Design the rocker that turns the travel of a hand plane's depth wheel into fine movement of the blade.

Everything is measured from its pivot, a 3 mm pin across a slot 8 mm wide. The wheel moves horizontally, fore and aft. Its neck is 10 mm in diameter, between 16 mm flanks that stand 8.14 mm apart. At mid-travel the neck's centre is 23.8 mm below the pivot and 5.7 mm behind it. It moves 6 mm forward and 5 mm back.

The blade slopes up to the rear at 45°. Its upper face passes 11 mm from the pivot, and a 3 mm cap iron lies on that face. Square above the pivot the cap iron has a window 5.06 mm long and 15.5 mm wide, and the blade below it has a slot 12 mm wide. Move both by about half the wheel's travel, against 200 N of drag. Nothing may stand above the cap iron. 1,500 a year.

The two arms set the ratio. The wheel's neck fixes the long one at 24.4 mm, and an 11.8 mm nose gives about half a millimetre of blade for each millimetre of wheel. The arms are cranked, so that the nose stands square to the blade at mid-travel.

The long arm ends in a fork with an 11.4 mm gap around the neck. Its 8 mm round pads have 0.14 mm of play between the flanks. The nose has a 5 mm round tip, cut off 0.2 mm below the cap iron's top. Round ends keep their fit as the part rocks.

The body is 7.6 mm wide, and both arms deepen toward the 12 mm hub. In the nose, bending peaks about 3.9 mm below the tip's centre, where it is 6 mm deep: 200 × 3.9 × 6 / (7.6 × 6²) = 17 MPa.

This shape suits investment casting in brass. Only the eye is reamed, and the pads and tip milled.

The model, in CadQuery:

```python
"""Yoke. The origin is its pivot, and the long arm is drawn straight down; in the plane, at mid-travel, it slants 13.5° to the rear."""

from math import atan2, degrees, hypot
import cadquery as cq

EDGE_X, BED_ANGLE = 64.5, 45
BED = cq.Location((EDGE_X, 0, 0), (0, 1, 0), -BED_ANGLE)
PIN_EYE_D = 3.03
WHEEL_X = 144
WHEEL_Z = 42
NECK_AT = 7.5
YOKE_AT, YOKE_Z, YOKE_W, YOKE_HUB_D, YOKE_NOSE, YOKE_TIP_D, YOKE_TIP_TOP = 104, -11, 7.6, 12, 11.8, 5, 2
YOKE_PAD_D, YOKE_SPAN, YOKE_GAP = 8, 18, 11.4
YOKE_FORE, YOKE_HIND, YOKE_WAIST = 0.7, 3, 3  # the arm's depth ahead of and behind the pads' centre, and the nose's at the tip


def mirrored(half):
    """The whole of an outline that is symmetric about its x axis."""
    return [(x, -y) for x, y in half] + half[::-1]


YOKE_PIVOT = (BED * cq.Location((YOKE_AT, 0, YOKE_Z))).toTuple()[0]
YOKE_AFT, YOKE_DROP = WHEEL_X + NECK_AT - YOKE_PIVOT[0], YOKE_PIVOT[2] - WHEEL_Z
YOKE_ARM, YOKE_LEAN = hypot(YOKE_AFT, YOKE_DROP), degrees(atan2(YOKE_AFT, YOKE_DROP))
YOKE_CRANK = BED_ANGLE - YOKE_LEAN


def yoke_side():
    """Arm and nose deepen toward the hub as the bending grows."""
    hub = YOKE_HUB_D / 2
    depth = YOKE_SPAN / 2
    side = cq.Workplane("XZ")
    arm = (
        side.polyline([(-hub, 0), (-YOKE_FORE, -YOKE_ARM), (YOKE_HIND, -YOKE_ARM), (hub, 0)])
        .close()
        .extrude(depth, both=True)
    )
    pads = side.center(0, -YOKE_ARM).circle(YOKE_PAD_D / 2).extrude(depth, both=True)
    tip = side.center(0, YOKE_NOSE).circle(YOKE_TIP_D / 2).extrude(depth, both=True)
    above = (
        side.center(0, YOKE_NOSE + YOKE_TIP_TOP + hub / 2)
        .rect(YOKE_HUB_D, hub)
        .extrude(depth, both=True)
    )
    nose = (
        side.polyline([(-hub, 0), (hub, 0), (YOKE_WAIST / 2, YOKE_NOSE), (-YOKE_WAIST / 2, YOKE_NOSE)])
        .close()
        .extrude(depth, both=True)
        .union(tip)
        .cut(above)
        .rotate((0, 0, 0), (0, -1, 0), YOKE_CRANK)
    )
    return side.circle(hub).extrude(depth, both=True).union(arm).union(pads).union(nose)


def yoke_plan():
    """The fork seen along x, with its corners rounded."""
    half = [(-YOKE_ARM, YOKE_W / 2), (11.5, YOKE_W / 2), (14.5, YOKE_SPAN / 2), (2 * YOKE_ARM, YOKE_SPAN / 2),
            (2 * YOKE_ARM, YOKE_GAP / 2), (14.5, YOKE_GAP / 2)]
    plan = (
        cq.Workplane(cq.Plane(origin=(0, 0, 0), xDir=(0, 0, -1), normal=(1, 0, 0)))
        .polyline(mirrored(half))
        .close()
        .extrude(YOKE_ARM, both=True)
    )
    for x, y, radius in [(11.5, YOKE_W / 2, 2), (14.5, YOKE_SPAN / 2, 6), (14.5, YOKE_GAP / 2, 5)]:
        plan = (
            plan.edges("|X")
            .filter(lambda e: abs(e.Center().z + x) < 0.01 and abs(abs(e.Center().y) - y) < 0.01)
            .fillet(radius)
        )
    return plan


casting = yoke_side().intersect(yoke_plan())

pin_eye = cq.Workplane("XZ").circle(PIN_EYE_D / 2).extrude(YOKE_SPAN, both=True)

result = casting.cut(pin_eye)
```
